- Carries a robot's mast across two chassis walls. Datum: robot centre, y toward the shelf.
- Walls: flanges at x = ±150 to ±200, y = ±270, with M6 threads at x = ±184, y = ±80, ±190, ±245.
- Mast, 100 mm wide, y = -315 to -120: M8 from below at (±39, -304), (-39, -231), (15, -229) and (-39, -172).
- Lift drive: M8 from below at (-13, -110), (63, -110), (-3, -211), (53, -211).
- Threads wanted: M6 at (120, ±240) for springs pushing up with 310 N, M6 at (±130, ±196) for posts, M4 at (172, ±57) for a fuse block.
- Cables rise into the mast at (-18, -143), and others before it.
- Load: 700 N m about x, from overhung trays and the pull on a tote at the top shelf.
- 200 a year.

The mast stands between the walls, so its 700 N m reaches them by twisting the plate, half to each side. Beside the mast the plate is 282 mm wide, less two 9 mm holes. At 10 mm thick, 3 × 350,000 / (264 × 10²) gives 40 MPa, which mild steel carries easily.

The plate is 400 mm wide, to cover both flanges, and reaches back to y = -322 so that the mast's rear edge is supported. Ten millimetres also gives the M6 threads enough depth without nuts.

A 200 × 270 mm window before the mast passes the cables, and a 40 × 26 mm slot leads others into it. The window starts at y = -40, clear of the strip that takes the twist.

It is flat, so it is laser-cut, drilled, tapped and powder-coated, with 10 mm outer corners.

The model, in FreeCAD:

```python
"""Mast plate."""

import FreeCAD as App
import Part
from FreeCAD import Vector


def pm(size):
    return (-size, size)


def grid(firsts, seconds):
    return [(a, b) for a in firsts for b in seconds]


CLEAR = {3: 3.4, 4: 4.5, 5: 5.5, 6: 6.6, 8: 9, 12: 13.5}
BULKHEAD_X = 150
BULKHEAD_LIP = 50
MAST_PLATE_T = 10
MAST_PLATE_SCREW_X, MAST_PLATE_SCREW_YS = 184, (-245, -190, -80, 80, 190, 245)
ROCKER_Y = 230
ROCKER_T = 20
ROCKER_ARM = 120
POST_Y = 196
POST_XS = (130, 372)
EAR_OUT = 7
UNITS = {"Servo drive": (104, 34, 120, 3), "Converter": (104, 44, 100, 2), "Contactor": (40, 40, 60, 3), "Fuse block": (100, 44, 45, 6),
         "Vacuum pump": (110, 74, 110, 2), "Brake resistor": (150, 40, 22, 1), "Navigation computer": (180, 110, 55, 4),
         "Vision computer": (130, 105, 55, 3), "Safety controller": (100, 70, 45, 4), "Network switch": (80, 70, 30, 4),
         "Vacuum valve": (50, 24, 32, 3), "Pump relay": (56, 18, 40, 3), "Backup battery": (96, 60, 36, 3)}
BRANCH_FUSES_AT = (172, 0, 90)
MAST_PORTS = [(-39, -304), (39, -304), (-39, -231), (15, -229), (-39, -172)]
MAST_FRONT_WAY = (-18, -143)
LIFT_X = 25
LIFT_FLANGE_Y, LIFT_FLANGE_T, LIFT_FLANGE_SCREWS = -102, 16, pm(38)
TAIL_Y = -204
TAIL_T = 14
TAIL_SCREWS = pm(28)


def on(place, points):
    return [place.multVec(Vector(*p)) for p in points]


def bore(shape, points, d, depth):
    return shape.cut([Part.makeCylinder(d / 2, depth, Vector(*p)) for p in points])


def unit_screws(name):
    return grid(pm(UNITS[name][0] / 2 + EAR_OUT), [0])


def stand(x, y, turn, z=0):
    return App.Placement(Vector(x, y, z), App.Rotation(Vector(0, 0, 1), turn))


def round_corners(shape, radius):
    """Fillet the upright edges."""
    return shape.makeFillet(radius, [e for e in shape.Edges if e.BoundBox.ZLength > MAST_PLATE_T / 2])


def slot(x, y, length, width, height):
    """A slot along x, centred on x, y."""
    r = width / 2
    s = length / 2 - r
    a, b = Vector(x - s, y - r, 0), Vector(x + s, y - r, 0)
    c, d = Vector(x + s, y + r, 0), Vector(x - s, y + r, 0)
    wire = Part.Wire([
        Part.LineSegment(a, b).toShape(),
        Part.Arc(b, Vector(x + s + r, y, 0), c).toShape(),
        Part.LineSegment(c, d).toShape(),
        Part.Arc(d, Vector(x - s - r, y, 0), a).toShape(),
    ])
    return Part.Face(wire).extrude(Vector(0, 0, height))


LIFT_FEET = [(LIFT_X + x, LIFT_FLANGE_Y - LIFT_FLANGE_T / 2) for x in LIFT_FLANGE_SCREWS] + [(LIFT_X + x, TAIL_Y - TAIL_T / 2) for x in TAIL_SCREWS]
MAST_PLATE_SCREWS = grid(pm(MAST_PLATE_SCREW_X), MAST_PLATE_SCREW_YS)
SPRING_POINTS = grid([ROCKER_ARM], pm(ROCKER_Y + ROCKER_T / 2))

half = BULKHEAD_X + BULKHEAD_LIP
corners = [(-half, -270), (-70, -322), (70, -322), (half, -270), (half, 270), (-half, 270)]
outline = Part.makePolygon([Vector(*p) for p in corners + corners[:1]])
plate = round_corners(Part.Face(outline).extrude(Vector(0, 0, MAST_PLATE_T)), 10)
window = round_corners(Part.makeBox(200, 270, MAST_PLATE_T, Vector(-100, 95 - 135, 0)), 20)
plate = plate.cut([window, slot(*MAST_FRONT_WAY, 40, 26, MAST_PLATE_T)])

plate = bore(plate, MAST_PORTS + LIFT_FEET, CLEAR[8], MAST_PLATE_T)
plate = bore(plate, MAST_PLATE_SCREWS, CLEAR[6], MAST_PLATE_T)
plate = bore(plate, SPRING_POINTS + grid(pm(POST_XS[0]), pm(POST_Y)), 6, MAST_PLATE_T)
plate = bore(plate, on(stand(*BRANCH_FUSES_AT), unit_screws("Fuse block")), 4, MAST_PLATE_T)

result = plate
Part.show(result)
```
